A lifting exoskeleton pushes on the wearer's thigh through a telescopic strut, and this is its sliding lower member. Distances run down from the hip's side-swing pin, at the shortest setting.

The outer tube ends at 236 mm. Inside it is 28.4 mm fore and aft by 17.4 mm, with 7.2 mm corners. Its 6.5 mm adjusting holes start at 72 mm, at 27 mm pitch, in the face toward the wearer. A sprung 6 mm button on our part engages them. In the same face, at 226 mm, an M3 stop screw reaches 1.4 mm into the tube and must limit the travel to 108 mm.

Below, a foot takes our part in a 28.3 × 17.3 mm pocket from 236 to 262 mm. Its M4 through bolts are at 243 mm, 13 mm apart, and at 255 mm on the centreline.

The cuff, pivoted at 274 mm, pushes fore or aft with 235 N at the shortest setting and 176 N at the longest, 110 mm to one side. Sweat and grit get in. 400 a year.

The push acts 110 mm to one side, so this member is twisted as well as bent, and a closed tube suits it. I saw 202 mm from a 28 × 17 mm oval 6063 extrusion, which leaves 0.2 mm of play on each side in the outer tube. At the longest setting 68 mm still overlaps.

The stop screw runs in a blind groove, 3.5 mm wide and 1.5 mm deep. A slot right through would open the tube and make it far softer in twist. The 2.5 mm wall leaves 1 mm under the groove, where 26 N m of twist gives about 38 MPa. Bending at the outer tube's end reaches 176 N × 146 mm = 26 N m, or 25 MPa.

The button's hole is 6.3 mm and pierces one wall only. Three 4.2 mm cross holes take the foot's bolts. Hard anodising, 25 µm thick, protects the sliding faces from grit.

The model, in OpenSCAD:

```openscad
// Inner strut, at the shortest setting. The origin is on the side-swing pin; X points up, so distances down from the pin are negative. Y runs fore and aft, and the wearer is toward -Z.

$fn = 96;

THIGH_TRAVEL = 108;
STRUT = [32, 21, 9, 1.8];
INNER_STRUT = [28, 17, 7, 2.5];
INNER_X = [-262, -60];
STRUT_GROOVE = [3.5, 1.5];
FOOT_BOLTS = [[-243, 6.5], [-243, -6.5], [-255, 0]];
HOLE_X = -72;
THIGH_STOP_X = -226;
eps = 0.01;

module oval(w, h, r) {
    offset(r = r)
        square([w - 2 * r, h - 2 * r], center = true);
}

module discs(points, r) {
    for (p = points)
        translate(p)
            circle(r);
}

module slot(a, b, width) {
    hull()
        discs([a, b], width / 2);
}

// Extrudes a sketch between two heights.
module layer(z0, z1) {
    translate([0, 0, z0])
        linear_extrude(height = z1 - z0)
            children();
}

module tube(section, span) {
    wide = section[0];
    thick = section[1];
    r = section[2];
    wall = section[3];
    rotate([90, 0, 90])  // sketches in Y and Z
        difference() {
            layer(span[0], span[1])
                oval(wide, thick, r);
            layer(span[0] - eps, span[1] + eps)
                oval(wide - 2 * wall, thick - 2 * wall, r - wall);
        }
}

difference() {
    tube(INNER_STRUT, INNER_X);
    layer(-STRUT[1], STRUT[1])
        discs(FOOT_BOLTS, 2.1);
    layer(-STRUT[1], 0)
        discs([[HOLE_X, 0]], 3.15);
    layer(-STRUT[1], STRUT_GROOVE[1] - INNER_STRUT[1] / 2)
        slot([THIGH_STOP_X - 0.5, 0], [THIGH_STOP_X + THIGH_TRAVEL - 0.25, 0], STRUT_GROOVE[0]);
}
```
